Wafer blades are swapped by the fab's own fitters, and this plate holds the blade's tang down in a slot on the robot's wrist block.

Measured from the wrist's axis, x toward the wafer:

- Wrist block: 56 mm wide, round at the back with 28 mm radius, flat at the front at x = 25 mm. Its slot is 42 mm wide and 1.6 mm deep.
- Blade tang: 42 mm wide, 2 mm thick.
- Four M3 threads in the block, on a 26 mm square centred at x = 4.5 mm; they pass through the tang.
- An O-ring under the tang, at x = 0, needs even pressure.
- Load: 0.3 kg at x = 140 mm.
- The wafer's edge comes back to x = 40 mm at the plate's own height.
- Clean room: smooth, with no ledges.
- 200 a year.

The tang stands 0.4 mm proud of its slot, so the plate bears on the blade and never on the block. All the screws' force then goes into the tang and the O-ring beneath it.

The payload tips the blade about the block's front edge with 2.9 N x 115 mm = 340 N mm. The rear screws, 33.5 mm behind that edge, hold it with 10 N in all. A thickness of 2.5 mm is ample for that, and leaves 0.8 mm of straight hole under the countersinks.

Countersunk screws leave nothing standing up to catch a sleeve or gather dust. The outline repeats the block's, 53 x 56 mm, and ends 15 mm short of the wafer. A 0.3 mm chamfer breaks the upper edge.

It is milled from 6061-T6 plate, then turned over and faced to thickness in soft jaws, so both faces are flat and parallel.

The part in FreeCAD (millimetres):

```python
"""Clamp plate."""

import math

import FreeCAD as App
import Part
from FreeCAD import Vector

CLEAR = {2: 2.4, 2.5: 2.9, 3: 3.4, 4: 4.5, 5: 5.5}


def grid(dx, dy, about=(0, 0)):
    return [(about[0] + i * dx / 2, about[1] + j * dy / 2) for i, j in ((1, 1), (-1, 1), (-1, -1), (1, -1))]


CAP_EDGE = 0.3
BLOCK_W = 56
BLOCK_FRONT = 25
CLAMP_T = 2.5
CLAMP_SCREWS = grid(26, 26, (4.5, 0))
COUNTERSINK = 6.8


def rim(part, z):
    """The outer edges of the largest flat face at height z."""
    flat = [f for f in part.Faces if abs(f.BoundBox.ZMin - z) < 1e-4 and abs(f.BoundBox.ZMax - z) < 1e-4]
    return max(flat, key=lambda f: f.Area).OuterWire.Edges


def block_shape():
    r = BLOCK_W / 2
    corner = 1
    x, y = BLOCK_FRONT - corner, r - corner  # centre of the corner rounding
    d = corner * math.sqrt(0.5)
    outline = [
        Part.Arc(Vector(0, r, 0), Vector(-r, 0, 0), Vector(0, -r, 0)),
        Part.LineSegment(Vector(0, -r, 0), Vector(x, -r, 0)),
        Part.Arc(Vector(x, -r, 0), Vector(x + d, -y - d, 0), Vector(BLOCK_FRONT, -y, 0)),
        Part.LineSegment(Vector(BLOCK_FRONT, -y, 0), Vector(BLOCK_FRONT, y, 0)),
        Part.Arc(Vector(BLOCK_FRONT, y, 0), Vector(x + d, y + d, 0), Vector(x, r, 0)),
        Part.LineSegment(Vector(x, r, 0), Vector(0, r, 0)),
    ]
    return Part.Face(Part.Wire([c.toShape() for c in outline]))


plate = block_shape().extrude(Vector(0, 0, CLAMP_T))
plate = plate.makeChamfer(CAP_EDGE, rim(plate, CLAMP_T))

hole_r = CLEAR[3] / 2
sink_r = COUNTERSINK / 2
sink_depth = sink_r - hole_r  # 90 degree countersink
for x, y in CLAMP_SCREWS:
    plate = plate.cut(Part.makeCylinder(hole_r, CLAMP_T, Vector(x, y, 0)))
    plate = plate.cut(Part.makeCone(hole_r, sink_r, sink_depth, Vector(x, y, CLAMP_T - sink_depth)))

result = plate
Part.show(result)
```
